A slider that sets the tendon length in an elbow-driven prosthetic arm. Datum: the inside of the slideway's rear wall, measured forward.

- The slideway is 6.1 × 6.3 mm, closed up to 22 to 26 mm, as its mouth is raked, and open in front of that.
- A 2.9 mm tapping screw comes through the rear wall and reaches 19.4 mm forward. Turning it draws the slider back; its thread has to hold the setting.
- A 0.55 mm braided line loops through the slider and leaves forward in two runs, 45 N each, one along each side.
- About 10 mm of take-up, with the line running free at both ends of it.
- The line must not be cut by an edge.
- 120 a year, up to 40 °C.

Two runs at 45 N make 90 N along the slider, so the layers should run that way too. It is printed solid in PLA, lying on its side; the eye then stands upright and comes out round.

The body is 5.8 mm square, which slides freely and cannot turn with the screw. It is 27 mm long. With 11 mm of take-up, the screw still reaches 8.4 mm into it when let out. A 2.3 mm pilot hole, 20.5 mm deep, lets the screw form its own thread and leaves room for its point when the slider is drawn home.

The 2.2 mm eye lies 4 mm from the front. Beside it about 19 mm² remains: 90 / 19 = 5 MPa. Drawn home, the eye can lie inside the slideway, where the side gap is only 0.15 mm. A groove 0.7 mm deep in each flank therefore sinks the line. The nose is rounded to 2.4 mm and the eye's mouths are chamfered, but only 0.4 mm deep. The groove goes 0.3 mm deeper, so with the chamfers alone the line would turn through 90° over a sharp edge, where the groove's floor meets the eye, and could be cut there. That edge is therefore rounded to 1 mm on both flanks. The groove also runs across the eye's front wall, 0.1 mm deep, so that the rounds end without an edge.

The part in CadQuery (millimetres):

```python
"""Tensioner pin. Origin in the middle of its front end, +x back toward the slideway's rear wall, the eye along y."""

import cadquery as cq

LEAD = 0.4  # lead-in chamfers
TENSIONER_W = 5.8
TENSIONER_L = 27
EYE_X, EYE_D, TENSIONER_NOSE = 4, 2.2, 2.4
EYE_GROOVE = 0.7  # sinks the line in each flank, so that the eye can enter the slideway
EYE_ROUND = 1  # where the line turns from the groove into the eye
EYE_BAR = EYE_X - EYE_D / 2 - 0.1  # the bar that the line turns round; the groove sinks 0.1 into the eye's front wall
PILOT_D = 2.3
PILOT_L = 20.5


def bore(diameter, length):
    """A hole along y with a lead-in at both mouths."""
    r, half = diameter / 2, length / 2
    return (
        cq.Workplane("XY")
        .polyline([(0, -half), (r + LEAD, -half), (r, LEAD - half), (r, half - LEAD), (r + LEAD, half), (0, half)])
        .close()
        .revolve(360, (0, 0, 0), (0, 1, 0))
    )


pin = (
    cq.Workplane("XY")
    .box(TENSIONER_L, TENSIONER_W, TENSIONER_W, centered=(False, True, True))
    .edges("|Y and <X")
    .fillet(TENSIONER_NOSE)
    .edges("<Y or >Y or >X")
    .chamfer(2 * LEAD)
    .cut(bore(EYE_D, TENSIONER_W).translate((EYE_X, 0, 0)))
)

# The line's groove, along both flanks and round the bar in front of the eye
bar = (
    cq.Workplane("XY")
    .box(2 * EYE_BAR, TENSIONER_W - 2 * EYE_GROOVE, 2 * EYE_GROOVE)
    .edges("|Z")
    .fillet(EYE_ROUND)
)
groove = cq.Workplane("XY").box(2 * EYE_X, 2 * TENSIONER_W, 2 * EYE_GROOVE).cut(bar)
pin = pin.cut(groove)

pilot = cq.Workplane("YZ", origin=(TENSIONER_L, 0, 0)).circle(PILOT_D / 2).extrude(-PILOT_L)
result = pin.cut(pilot)
```
